Needed: the upper housing of a small servo, 100,000 a year. It closes the gear room, holds the output shaft upright and mounts the servo in a frame. Datum: centre of the seam with the case below (40.8 x 20.1 mm), z up.

- Output axis x = -10.3: ball bearing 6 x 10 x 3 at z = 9.5 to 12.5, 45 N sideways. The arm turns above z = 13.5.
- Gear pins, 1.5 mm, at x = 0.95 and 10.25, heads at z = 10.4, to be held without play.
- Wheels: 17.1 mm on the output axis, z = 0.6 to 5.1; 15.05 mm at x = 0.95, up to z = 8.9, with a well 4.2 mm wide and 1 mm deep in its top, round the pin. A 5.1 mm pinion at x = 10.25 also ends at z = 8.9.
- A lug on the output, 2 mm wide, reaches radius 7.6 at z = 5.1 to 8.5. Stop it 95° to each side of -x, against 0.39 N m.
- Four 2 mm thread-forming screws at (±18, ±7.65) reach z = 6.6.
- Locating lips from below: 0.65 thick, 0.6 high, 0.7 inside the outline.
- Frame: window 41.3 x 20.6, M3 screws at 48 to 49.5 x 10 mm, 62 mm of length free.

The bearing, both pin heads and the stops must agree in position, so one ABS moulding holds them all. It parts at its rim, and the core forms the whole inside.

The bearing is pressed from below against a 0.8 mm lip. Its seat has 24 small crush ribs, 0.1 mm tight on the diameter, which grip without needing an exact bore. The pins enter blind 1.5 mm sockets with funnels, so the case finds them as it comes down. A raised pad makes room for the upper gears and these sockets.

Two hollow buttresses on the side walls stop the lug. At 6.5 mm radius it pushes with 390 / 6.5 = 60 N. Hollow, they keep 1.2 mm walls and leave no thick lump to sink.

The ears are 2.5 mm thick and 55.6 mm over all, with a sloping rib each. Their 4.5 mm open seats are stretched 0.5 mm inward to cover every screw pattern. Pilot holes of 1.6 mm narrow upward and take the screws 6.6 mm deep.

CAD program (build123d, mm):

```python
"""Top case. The origin is the middle of the underside of the whole servo case, so the brief's z = 0 is z = 27.2 here."""

import math
from collections import namedtuple
from build123d import *

LENGTH, WIDTH, CORNER_R = 40.8, 20.1, 0.6
WALL = 1.2
DRAFT = 0.5  # degrees; the case below, drafted alike, ends 0.2 inside this one at the seam
HIGH_SEAM = 27.2
SHOULDER = 35.6
TOP = 36
TOP_INSET, EDGE_R = 0.5, 0.2
INSIDE_R = 0.35
TURRET_D, TURRET_TOP = 19.8, 38
RINGS = [(13.8, 39.5), (11.8, 40.5)]  # diameter, top
PAD_W, PAD_END, PAD_TOP = 18.1, 14.8, 38.5
EAR_SPAN, EAR_W, EAR_T, EAR_R = 55.6, 18.7, 2.5, 1.2
SEAT_PITCH_X, SEAT_PITCH_Y, SEAT_D, SEAT_MOUTH = 50.4, 10, 4.5, 3.1
SEAT_STRETCH = 0.5  # toward the case, so that the seats take the standard servo patterns, 48 to 49.5 x 10, with M3 screws
GUSSET_W, GUSSET_H, GUSSET_NOSE = 1.3, 1.7, 0.2
LIP_INSET = 0.7
LIP_H = 0.6
LIP_PLAY = 0.1
SCREW_PITCH_X, SCREW_PITCH_Y, POST_R = 36, 15.3, 2.05
SCREW_PILOT = 1.6
PILOT_TOP = 34.8
LEAD_IN, TAPER = 0.3, 0.1  # chamfer of holes; draft of short round walls, on the radius
PRESS = 0.1
SLIP = 0.1
CRUSH_R = 0.3
CRUSH_H = 0.08
TURRET_RIBS = 24
Stage = namedtuple("Stage", "module pinion wheel pinion_shift wheel_shift addendum face backlash centres")
STAGE_1 = Stage(0.3, 10, 52, 0.35, -0.48, 1, 1, 0.06, 9.3)  # the nylon wheel is shifted further in than its pinion is out, as room to swell in damp air
STAGE_2 = Stage(0.3, 10, 52, 0.35, -0.35, 1, 1.8, 0.06, STAGE_1.centres)
STAGE_3 = Stage(0.4, 10, 36, 0.45, -0.19, 1, 3.4, 0.04, STAGE_1.centres)
STAGE_4 = Stage(0.5, 12, 33, 0.3, -0.3, 0.9, 4.5, 0.05, 11.25)
OUTPUT_X = -10.3
MIDDLE_X = OUTPUT_X + STAGE_4.centres
MOTOR_X = MIDDLE_X + STAGE_1.centres  # the centre distances are held to 0.055 in the moulds of this case and the one below
DECK = 23.6
END_FLOAT = 0.25
GAP = 0.4
GEAR_1_Z = DECK + GAP
GEAR_2_Z = GEAR_1_Z + STAGE_1.face + GAP
GEAR_3_Z = GEAR_2_Z + STAGE_2.face + GAP
OUTPUT_Z = GEAR_3_Z + GAP / 2
GEAR_TOP = OUTPUT_Z + STAGE_4.face + GAP + STAGE_3.face
HUB_SUNK = 1
PIN_D = 1.5
PIN_TOP = 37.6
PIN_BOSS_D = 3.5
PIN_BOSS_TIP_D = 3.1
PIN_ROOM = 0.2  # over the pins
UPPER_BEARING = (6, 10, 3)
UPPER_BEARING_Z = 36.7
TURRET_CEILING = UPPER_BEARING_Z
TURRET_BORE = 8.6
LUG_W = 2
STOP_ANGLE = 95
STOP_R, STOP_L, STOP_BEVEL, STOP_T = 5.4, 5, 2, 1.2
UP = (Align.CENTER, Align.CENTER, Align.MIN)
SCREWS = [(x * SCREW_PITCH_X / 2, y * SCREW_PITCH_Y / 2) for x in (-1, 1) for y in (-1, 1)]


def level(z):
    return Plane.XY.offset(z)


def corner_cut(length, width, radius, z):
    """A rectangle whose corners are cut back round the four case screws."""
    with BuildSketch(level(z)) as outline:
        Rectangle(length, width)
        with GridLocations(SCREW_PITCH_X + WIDTH - 2 * radius, SCREW_PITCH_Y + WIDTH - 2 * radius, 2, 2):
            RectangleRounded(WIDTH, WIDTH, radius, mode=Mode.SUBTRACT)
    return outline.sketch


def room(inset, z):
    """The inside of the case between its walls and corner posts."""
    return corner_cut(LENGTH - 2 * inset, WIDTH - 2 * inset, POST_R, z)


def hollow(outline, depth):
    """A drafted room that runs up or down from its outline and is rounded at its floor."""
    with BuildPart() as space:
        extrude(outline, depth, taper=DRAFT)
        fillet(space.edges().group_by(Axis.Z)[-1 if depth > 0 else 0], INSIDE_R)
    return space.part


def ribbed(d, ribs, z=0):
    """A seat that clears a bearing of diameter d, but for the crush ribs that grip it."""
    crest = (d - PRESS) / 2
    with BuildSketch(level(z)) as outline:
        Circle(crest + CRUSH_H)
        with PolarLocations(crest + CRUSH_R, ribs, 180 / ribs):
            Circle(CRUSH_R, mode=Mode.SUBTRACT)
    return outline.sketch


def funnel(d, upward):
    """The lead-in of a hole of diameter d that runs up or down from z = 0."""
    wide, narrow = d / 2 + LEAD_IN, d / 2 - LEAD_IN
    return Solid.make_cone(wide, narrow, 2 * LEAD_IN, Plane.XY if upward else Plane.XY.reverse())


def make_ears():
    """Both mounting ears as one plate, each with two open screw seats."""
    with BuildPart() as ears:
        with BuildSketch(level(HIGH_SEAM)):
            RectangleRounded(EAR_SPAN, EAR_W, EAR_R)
        extrude(amount=EAR_T, taper=2 * DRAFT)
        with BuildSketch(level(HIGH_SEAM)):
            with GridLocations(SEAT_PITCH_X - SEAT_STRETCH, SEAT_PITCH_Y, 2, 2):
                SlotCenterToCenter(SEAT_STRETCH, SEAT_D)
            with GridLocations(EAR_SPAN, SEAT_PITCH_Y, 2, 2):
                Rectangle(SEAT_D, SEAT_MOUTH)
        extrude(amount=EAR_T, mode=Mode.SUBTRACT)
        chamfer(ears.edges().group_by(Axis.Z)[-1], EDGE_R / 2)
        with BuildSketch(Plane.XZ):
            foot, nose, wall = HIGH_SEAM + EAR_T - 1, EAR_SPAN / 2 - GUSSET_NOSE, LENGTH / 2 - EDGE_R
            Polygon((wall, foot), (nose, foot), (nose, HIGH_SEAM + EAR_T + GUSSET_NOSE), (wall, HIGH_SEAM + EAR_T + GUSSET_H), align=None)
            mirror(about=Plane.YZ)
        extrude(amount=GUSSET_W / 2, both=True)
    return ears.part


def make_turret():
    """The round turret with its two rings, about the output's axis."""
    lean = math.tan(math.radians(2 * DRAFT))
    points, foot = [(0, SHOULDER)], SHOULDER
    for d, top in [(TURRET_D, TURRET_TOP), *RINGS]:
        points += [(d / 2, foot), (d / 2 - lean * (top - foot), top)]
        foot = top
    with BuildPart() as turret:
        with BuildSketch(Plane.XZ) as section:
            Polygon(*points, (0, foot), align=None)
            fillet([v for v in section.vertices() if any(math.dist((v.X, v.Y), p) < 1e-6 for p in points[2::2])], EDGE_R)
        revolve(axis=Axis.Z)
    return turret.part


def make_pad():
    """The flat pad over the upper gears; it ends on the turret's circle."""
    with BuildPart() as pad:
        with BuildSketch(level(TOP)):
            with Locations(((OUTPUT_X + PAD_END) / 2, 0)):
                RectangleRounded(PAD_END - OUTPUT_X, PAD_W, CORNER_R)
        extrude(amount=PAD_TOP - TOP, taper=2 * DRAFT)
        fillet(pad.edges().group_by(Axis.Z)[-1], EDGE_R)
        with Locations((OUTPUT_X, 0, TURRET_TOP)):
            Cylinder(TURRET_D / 2 - 2 * EDGE_R, PAD_TOP - TURRET_TOP, align=UP, mode=Mode.SUBTRACT)
    return pad.part


def make_stops():
    """Two hollow buttresses on the side walls, which the lug of the output gear meets."""
    with BuildPart() as stops:
        with BuildSketch(level(TURRET_CEILING)):
            with Locations(Location((OUTPUT_X, 0), 90 - STOP_ANGLE) * Location((LUG_W / 2, STOP_R))):
                Polygon((0, 0), (STOP_L - STOP_BEVEL, 0), (STOP_L, STOP_BEVEL), (STOP_L, WIDTH), (0, WIDTH), align=None)
            offset(amount=-STOP_T, mode=Mode.SUBTRACT)
            Rectangle(LENGTH, PAD_W - EDGE_R, mode=Mode.INTERSECT)
        extrude(amount=OUTPUT_Z + STAGE_4.face + GAP - TURRET_CEILING, taper=2 * DRAFT)
        mirror(about=Plane.XZ)
    return stops.part


ears, turret, pad, stops = make_ears(), make_turret(), make_pad(), make_stops()
ceiling, seat_top = TOP - WALL, UPPER_BEARING_Z + UPPER_BEARING[2]
gear_room = hollow(room(WALL, HIGH_SEAM + LIP_H), ceiling - HIGH_SEAM - LIP_H)
with BuildPart() as case:
    with BuildSketch(level(HIGH_SEAM)):
        RectangleRounded(LENGTH, WIDTH, CORNER_R)
    extrude(amount=SHOULDER - HIGH_SEAM, taper=DRAFT)
    fillet(case.edges().group_by(Axis.Z)[-1], EDGE_R)
    with BuildSketch(level(SHOULDER)):
        RectangleRounded(LENGTH - 2 * TOP_INSET, WIDTH - 2 * TOP_INSET, CORNER_R / 2)
    extrude(amount=TOP - SHOULDER, taper=10 * DRAFT)
    add([ears, pad])
    with Locations((OUTPUT_X, 0)):
        add(turret)
    # Rebate and gear room
    extrude(room(LIP_INSET - LIP_PLAY, HIGH_SEAM), LIP_H + 2 * LIP_PLAY, mode=Mode.SUBTRACT)
    add(gear_room, mode=Mode.SUBTRACT)
    with BuildSketch(level(ceiling)):
        with Locations((OUTPUT_X, 0)):
            Circle(TURRET_D / 2 - WALL - EDGE_R)
        with Locations(((OUTPUT_X + PAD_END - WALL) / 2, 0)):
            RectangleRounded(PAD_END - WALL - OUTPUT_X, PAD_W - 2 * WALL, CORNER_R)
    extrude(amount=TURRET_CEILING - ceiling, taper=2 * DRAFT, mode=Mode.SUBTRACT)
    with BuildSketch(level(TURRET_CEILING)):
        with Locations(((MIDDLE_X + PAD_END - WALL) / 2, 0)):
            RectangleRounded(PAD_END - WALL - MIDDLE_X - EDGE_R, PAD_W - 2 * WALL - EDGE_R, CORNER_R)
    extrude(amount=PAD_TOP - WALL - TURRET_CEILING, mode=Mode.SUBTRACT)
    add(stops)
    # Blind sockets that take the heads of the two gear pins without play
    for x, mouth in (MIDDLE_X, GEAR_TOP - HUB_SUNK + END_FLOAT), (MOTOR_X, GEAR_TOP + END_FLOAT):
        with Locations((x, 0, mouth)):
            Cone(PIN_BOSS_TIP_D / 2, PIN_BOSS_D / 2 + LEAD_IN, PIN_TOP - mouth, align=UP)
            Cylinder(PIN_D / 2, PIN_TOP + PIN_ROOM - mouth, align=UP, mode=Mode.SUBTRACT)
            add(funnel(PIN_D - SLIP, True), mode=Mode.SUBTRACT)
    # Seat of the upper bearing, which is pressed up to the turret's lip
    extrude(Pos(OUTPUT_X, 0) * ribbed(UPPER_BEARING[1], TURRET_RIBS, TURRET_CEILING), seat_top - TURRET_CEILING, mode=Mode.SUBTRACT)
    with Locations((OUTPUT_X, 0, TURRET_CEILING)):
        Cylinder(TURRET_BORE / 2, RINGS[-1][1] - TURRET_CEILING, align=UP, mode=Mode.SUBTRACT)
        add(funnel(UPPER_BEARING[1], True), mode=Mode.SUBTRACT)
    # Pilot holes of the case screws
    with Locations(*[(x, y, HIGH_SEAM) for x, y in SCREWS]):
        Cone(SCREW_PILOT / 2, SCREW_PILOT / 2 - TAPER, PILOT_TOP - HIGH_SEAM, align=UP, mode=Mode.SUBTRACT)
        add(funnel(SCREW_PILOT, True), mode=Mode.SUBTRACT)

result = case.part
```
